The struts of a cargo drone's frame are round tubes, and each tube end needs an eye that fits a clevis. Datum: centre of the eye; z toward the tube.

- Tube: 25 mm outside, 1.5 mm wall, cut square.
- Clevis: two ears 25.4 mm apart, with an 8 mm shoulder screw across.
- The clevis is closed 19 mm behind the eye. The strut meets it at different angles, from 36° to 68°, and must clear it at each.
- Load: 5 kN along the strut, push or pull.
- The joint is tightened across the ears and must not crush.
- 400 a year, outdoors.

One shape has to serve every angle, so I start with the corner that swings. A solid 25 mm round that ends 11 mm behind the eye has its corner √(11² + 12.5²) = 16.7 mm away. That is inside the 19 mm at any angle.

The same 25 mm fits between the ears with 0.4 mm to spare. Being solid, it takes the screw's squeeze. It is also the tube's own diameter, so bright 6061 bar needs turning only on the spigot.

The spigot is 21.6 mm across and 25 mm long, and leaves 0.2 mm all round for adhesive in the 22 mm tube. The bond carries 5 kN on 1,700 mm², about 3 MPa. The tube butts against a shoulder 13 mm from the eye, which takes the push.

The eye is reamed to 8 mm in a jig. Its bearing pressure is 5,000 / (8 × 25) = 25 MPa, so the softer alloy is enough.

The part in CadQuery (millimetres):

```python
"""Brace end."""

import cadquery as cq

GLUE_GAP = 0.2
BRACE_D = 25
BRACE_WALL = 1.5
STRUT_PIN_D = 8
STRUT_END = 11
BRACE_HEAD = 24
BRACE_SPIGOT = 25

BRACE_SEAT, BRACE_SHOULDER = BRACE_D / 2 - BRACE_WALL - GLUE_GAP, BRACE_HEAD - STRUT_END

end = (
    cq.Workplane("XY", origin=(0, 0, -STRUT_END))
    .circle(BRACE_D / 2)
    .extrude(BRACE_HEAD)
)
spigot = (
    cq.Workplane("XY", origin=(0, 0, BRACE_SHOULDER))
    .circle(BRACE_SEAT)
    .extrude(BRACE_SPIGOT)
    .faces(">Z")
    .edges()
    .chamfer(1)
)
pin = cq.Workplane("YZ").circle(STRUT_PIN_D / 2).extrude(BRACE_D, both=True)

result = end.union(spigot).cut(pin)
```
